Design the end fitting for the bracing struts of a cargo drone. The strut is a 7075-T6 aluminium tube of 25 mm outside and 23 mm inside diameter. It ends 30 mm from the axis of the bolt that holds it.

That bolt is an M6 in a fork with an 8 mm gap. The fork's cheeks are rounded at 9 mm round the bolt, and between them the skin of the tube that the fork is clamped to lies 15 mm from the bolt's axis. The strut must be able to find its own angle in the fork's plane during assembly.

In the worst gust the strut pulls with 1.1 kN, and on the ground the load reverses lightly. The joint works under vibration for its whole life, and most of them are unbolted for each transport. Each aircraft has 24 fittings; plan for 480 a year.

The fitting is a round body with a flat eye, so it is turned from 7075 bar, and only the eye's two flats are milled.

The eye is 7.8 mm thick for the 8 mm fork and has a 9 mm radius, which stays 6 mm clear of the clamped tube. Its flats run back 15 mm from the bolt, past the 9 mm cheeks, so the strut can swing. The 6.1 mm hole fits the M6 closely. At 1.1 kN the eye's net section of about 88 mm² sees 13 MPa.

Behind the eye a cone grows to the tube's 25 mm. A spigot of 22.8 mm enters the tube by 28 mm and is bonded, with 0.2 mm for the glue. A 4 mm cross pin backs up the bond. Alone it would press on the tube's two 1 mm walls with 1,100 / 8 = 138 MPa, which hard aluminium bears. An 18 mm bore saves weight.

CAD program (CadQuery, mm):

```python
"""Strut end. An eye round the bolt at x = 0, and a hollow spigot that is bonded and pinned in the strut."""

import math

import cadquery as cq

TUBE_BOND = 0.2  # play of the bonded spigot in the tube as drawn, on the diameter
PIN_D = 4
STRUT_D = 25
STRUT_WALL = 1
EYE_R = 9
EYE_T = 7.8
EYE_FLAT = 15
EYE_HOLE = 6.1
END_CONE, END_SHOULDER, END_SPIGOT, END_BORE, END_PIN_AT = (12, 24), 30, 28, 18, 14
SIDES = (1, -1)
END_R, END_L = STRUT_D / 2 - STRUT_WALL - TUBE_BOND / 2, END_SHOULDER + END_SPIGOT
END_OUT = [(EYE_R, 0), (EYE_R, END_CONE[0]), (STRUT_D / 2, END_CONE[1]), (STRUT_D / 2, END_SHOULDER), (END_R, END_SHOULDER), (END_R, END_L - 1), (END_R - 1, END_L)]

outline = [(x, r) for r, x in END_OUT]
bore = [(END_L, END_BORE / 2), (END_CONE[1], END_BORE / 2), (END_CONE[1], 0)]

part = (
    cq.Workplane("XY")
    .moveTo(-EYE_R, 0)
    .threePointArc((-EYE_R * math.sqrt(0.5), EYE_R * math.sqrt(0.5)), outline[0])
    .polyline(outline[1:] + bore, includeCurrent=True)
    .close()
    .revolve(360, (0, 0, 0), (1, 0, 0))
)

part = part.cut(
    cq.Workplane("XY")
    .pushPoints([(0, side * (EYE_T + STRUT_D) / 2) for side in SIDES])
    .box(2 * EYE_FLAT, STRUT_D, STRUT_D)
)

for x, d in ((0, EYE_HOLE), (END_SHOULDER + END_PIN_AT, PIN_D)):
    part = part.cut(cq.Workplane("XZ").center(x, 0).circle(d / 2).extrude(STRUT_D, both=True))

result = part
```
